On one side of a grapple's welded head, the top flange reaches far past the thin wall below it, and two bolts pull on the overhang. Design a support for the corner between flange and wall.

- Wall: 6 mm steel, upright. Flange: 20 mm steel, level, reaching 62 mm past the wall.
- The bolts stand 45 mm out from the wall, 55 mm to each side of the middle. Their washers are 24 mm across.
- The wall is flat up to 80 mm from the middle. Supports go between there and the washers.
- A cover on the wall begins 44 mm below the flange.
- A continuous weld runs along the corner.
- Each bolt pulls with up to 5 kN in shocks.
- Needed: 600 a year.

5 kN at 45 mm is 225 Nm. If a 100 mm strip of the 6 mm wall had to take that in bending, it would see 375 MPa, so the moment needs another path. A triangular plate in the corner turns it into a push at the flange and a pull near the plate's lower tip, both square to the wall: about 6 kN each over 36 mm. The bend close by stiffens the wall against that pull.

It is laser-cut from 8 mm S355 and welded to both faces. Between washer and bend there are 13 mm, so 8 mm of plate fits.

The legs are 36 mm. Downwards that stops 8 mm above the cover. The inner corner is cut off by 8 mm, so the flange's weld runs past unbroken. The two tips end in 3 mm flats instead of points, which would burn away in welding.

CAD program (build123d, mm):

```python
"""Gusset, drawn lying flat: from the corner, x runs out under the flange and y runs down the wall."""

from math import asin, atan2, cos, degrees, hypot, radians, sin
from build123d import *

def polar(r, angle, about=(0, 0)):
    return about[0] + r * cos(radians(angle)), about[1] + r * sin(radians(angle))


GUSSET = 36
GUSSET_T = 8
GUSSET_SNIPE = 8


def belt(*wheels):
    """An outline drawn anticlockwise round circles (x, y, r): r is negative in a hollow and 0 at a sharp corner."""
    spans = []
    for (x0, y0, r0), (x1, y1, r1) in zip(wheels, wheels[1:] + wheels[:1]):
        heading = degrees(atan2(y1 - y0, x1 - x0) - asin((r1 - r0) / hypot(x1 - x0, y1 - y0)))
        spans.append((polar(r0, heading - 90, (x0, y0)), polar(r1, heading - 90, (x1, y1)), heading))
    with BuildSketch() as sketch:
        with BuildLine():
            for (_, _, r), before, after in zip(wheels, spans[-1:] + spans, spans):
                if r:
                    TangentArc(before[1], after[0], tangent=polar(1, before[2]))
                Line(after[0], after[1])
        make_face()
    return sketch.sketch


outline = belt((GUSSET_SNIPE, 0, 0), (GUSSET, 0, 0), (GUSSET, 3, 0), (3, GUSSET, 0), (0, GUSSET, 0), (0, GUSSET_SNIPE, 0))
with BuildPart() as gusset:
    extrude(outline, GUSSET_T)

result = gusset.part
```
